Four rods in a vacuum breaker are pinned to levers on its main shaft: three push rods that close the contacts, and the rod of the opening spring. All take the same end fitting, which is yours to design. With four to a breaker, that makes 600 a year.

Start from the pin's axis. The pin is 11.94 mm thick and passes through two lever cheeks that stand 43 mm apart. The fitting swings between them. The shaft, 45 mm in diameter, has its axis 55 mm from the pin's.

Each rod ends in an M16 thread. Its tip normally stands 26 mm from the pin's axis, and adjustment may bring it to 18 mm. A locknut, 24 mm across flats, tightens against the fitting 50 mm from the axis.

A push rod presses with up to 2.8 kN; the spring's rod pulls with 1.5 kN. Indoor use.

The fitting is a drum across the pin with a neck along the rod. The drum is 42.4 mm long and nearly fills the 43 mm between the cheeks, so it centres the rod without spacers. Its 34 mm diameter stays 15 mm clear of the shaft.

The neck is 28 mm thick and ends at 50 mm, where it gives the locknut its seat. It is tapped M16 down to 18 mm, so the rod can use its whole adjustment, and still has 24 mm of thread in its normal place. The socket's full width ends at 14 mm. The point of the 14 mm tapping drill, which isn't drawn, goes 4.2 mm deeper and leaves 3.8 mm of metal before the pin's bore. That is enough, as the thread hands the load to the neck's wall.

Stress is low: 2800 N over the neck's 415 mm² is 7 MPa.

Two crossing cylinders would mean much milling from solid. At 600 a year a wax tool is worth having, so the eye is investment cast in C45 with a 2.5 mm fillet where drum and neck meet. Then only the socket is drilled and tapped, and the 12 mm bore drilled and reamed.

The model, in build123d:

```python
"""Rod eye."""

from math import dist
from build123d import *

def about(middle, width):
    return (middle - width / 2, middle + width / 2)


O = (0, 0)
FLOAT = 0.3
CAST_FILLET = 2.5
EYE_GAP = 43
ROD_SOCKET = (14, 50)
CUT = Mode.SUBTRACT
WAYS = {"X": (1, 0, 0), "Y": (0, 1, 0), "Z": (0, 0, 1)}


def across(axis, start):
    return {"X": Plane.YZ.offset(start), "Y": Plane.XZ.offset(-start), "Z": Plane.XY.offset(start)}[axis]


def outline(points):
    """A face through corners (u, v) or (u, v, radius)."""
    if sum(a[0] * b[1] - b[0] * a[1] for a, b in zip(points, [*points[1:], points[0]])) < 0:
        points = points[::-1]
    with BuildSketch(mode=Mode.PRIVATE) as sketch:
        Polygon(*[p[:2] for p in points], align=None)
        for radius in sorted({p[2] for p in points if len(p) > 2}):
            fillet([v for v in sketch.vertices() if any(p[2:] == (radius,) and dist(p[:2], (v.X, v.Y)) < 1e-4 for p in points)], radius)
    return sketch.sketch


def plate(axis, span, shape, mode=Mode.ADD):
    """An outline or a sketch, extruded along the axis over span."""
    face = outline(shape) if isinstance(shape, list) else shape
    extrude(across(axis, min(span)) * face, abs(span[1] - span[0]), dir=WAYS[axis], mode=mode)


def rounds(axis, span, d, *centres, mode=Mode.ADD):
    with BuildSketch(mode=Mode.PRIVATE) as sketch:
        with Locations(*(centres or [O])):
            Circle(d / 2)
    plate(axis, span, sketch.sketch, mode)


def holes(axis, span, d, *centres):
    rounds(axis, span, d, *centres, mode=CUT)


def turned(profile, mode=Mode.ADD):
    """A profile of (r, z) or (r, z, radius), revolved about z."""
    revolve(Plane.XZ * outline(profile), Axis.Z, mode=mode)


def shaft(start, *steps, lead=0.5):
    """A stepped shaft along z with chamfered ends; each step is (diameter, where it ends)."""
    profile, z = [], start
    for d, end in steps:
        profile += [(d / 2, z), (d / 2, end)]
        z = end
    first, last = profile[0][0], profile[-1][0]
    turned([(0, start), (first - lead, start), (first, start + lead), *profile[1:-1], (last, z - lead), (last - lead, z), (0, z)])


def rod_eye_casting():
    with BuildPart() as piece:
        rounds("X", about(0, EYE_GAP - 2 * FLOAT), 34)
        shaft(0, (28, ROD_SOCKET[1]), lead=2)
        fillet(piece.edges().filter_by(GeomType.BSPLINE), CAST_FILLET)
    return piece.part


casting = rod_eye_casting()
with BuildPart() as piece:
    add(casting)
    holes("Z", ROD_SOCKET, 16)
    holes("X", about(0, EYE_GAP), 12)

result = piece.part
```
